A fire monitor's cables meet at a terminal block out in the spray. We need the housing over it. It must come off for rewiring while the terminals stay put.

Heights are from the mounting plate. A round aluminium foot is fixed there: a flange 60 mm in diameter and 4 high, then a seat of 50.9 mm up to 16 mm. The seat has an O-ring at 12 mm and two blind M3 threads, opposite each other, at 7.5 mm. On the foot stands the block, 42 mm in diameter, with screw heads up to 36 mm. Three cables enter from the far end through glands with an M10 x 1 thread 8 mm long and a 13 mm hexagon. They need about 35 mm to bend to the terminals.

Screw heads stand about 39 mm from the foot's axis on one side. Keep out water from all directions, at a volume of 20 a year.

Foot, seat and block are all round, so a can turned from 6061-T6 bar is the natural form. It slides over the seat and off again, and is anodised.

The mouth is bored to 51 mm for 13 mm of its length, which closes on the O-ring. Two M3 screws hold it through 3.4 mm holes at 7.5 mm height. They are on the wet side of the O-ring at 12 and end in blind threads, so they need no seal. But the O-ring slides over both holes whenever the can goes on or off, and sharp inner edges could cut it, which would let water in. So these edges are rounded to 0.5 mm in the bore. The rounding ends at 9.7 mm, and the ring at 12 seats on whole bore.

Further in the bore is 44 mm, 1 mm clear of the block all round. The can ends at 80 mm with an end wall of 8 mm. That leaves 36 mm above the screw heads for the wires, and a full 8 mm of thread for the glands.

The three gland holes lie on a 24 mm circle. Their hexagons stand about 6 mm apart and sit wholly on the flat, 44 mm wide end. The outside is 60 mm, flush with the foot, and narrows towards the end.

The model, in build123d:

```python
"""Junction can."""

import math
from build123d import *

Z = Vector(0, 0, 1)
CLEAR = {3: 3.4, 4: 4.5, 5: 5.5, 6: 6.6, 8: 9, 10: 11, 12: 12.5}  # clearance holes


def polar(r, angle):
    return (r * math.cos(math.radians(angle)), r * math.sin(math.radians(angle)))


def circle_of(pcd, count, start=0):
    return [polar(pcd / 2, start + 360 * k / count) for k in range(count)]


COVER_BORE = 51
CAN_D = 60
CAN_L = 80
CAN_BORE = 44
CAN_GLANDS = circle_of(24, 3, 30)
CAN_FLANGE = 4
CAN_FOOT_L = 16
CAN_SCREW_Z = 7.5


def at(origin, z=Z, x=None):
    """A frame at origin with the given z and x directions."""
    return Plane(origin=Vector(origin), x_dir=x, z_dir=z).location


def eased(profile):
    """The corners (r, z) of a half section given as (diameter, z) or (diameter, z, chamfer)."""
    corners, points = [Vector(p[0] / 2, p[1]) for p in profile], []
    for k, (p, here) in enumerate(zip(profile, corners)):
        ends = (corners[k - 1], corners[(k + 1) % len(corners)])
        points += [here + (end - here).normalized() * p[2] for end in ends] if len(p) > 2 else [here]
    return [(p.X, p.Y) for p in points]


def half_section(profile):
    with BuildSketch(Plane.XZ, mode=Mode.PRIVATE) as section:
        Polygon(*eased(profile), align=None)
    return section.sketch


def radial(r, angle, z):
    """A frame on a cylinder of radius r whose z points outward."""
    return at((*polar(r, angle), z), Vector(polar(1, angle)), Z)


CAN_END = 8
CAN_SCREW_ANGLES = (0, 180)
CAN_SCREW_EDGE = 0.5  # radius of the screw holes' inner edges, over which the O-ring slides
JUNCTION_CAN_PROFILE = [(COVER_BORE, CAN_FLANGE, 0.8), (CAN_D, CAN_FLANGE, 0.3), (CAN_D, CAN_L - 16), (CAN_D - 6, CAN_L - 5), (CAN_D - 16, CAN_L), (0, CAN_L), (0, CAN_L - CAN_END),
                        (CAN_BORE, CAN_L - CAN_END), (CAN_BORE, CAN_FOOT_L + 1), (COVER_BORE, CAN_FOOT_L + 1)]


def can_screws(d):
    return [radial(d / 2, a, CAN_SCREW_Z) for a in CAN_SCREW_ANGLES]


with BuildPart() as can:
    revolve(Rot(0, 0, 90) * half_section(JUNCTION_CAN_PROFILE), Axis.Z)  # turned so that the bore's seam misses the screw holes
    with Locations(*can_screws(CAN_D)):
        Hole(CLEAR[3] / 2, (CAN_D - CAN_BORE) / 2)
    curved = can.edges().filter_by(GeomType.LINE, reverse=True)
    fillet([curved.sort_by_distance((*polar(CAN_BORE / 2, a), CAN_SCREW_Z))[0] for a in CAN_SCREW_ANGLES], CAN_SCREW_EDGE)
    with Locations(*[(*p, CAN_L) for p in CAN_GLANDS]):
        Hole(10 / 2, CAN_END)

result = can.part
```
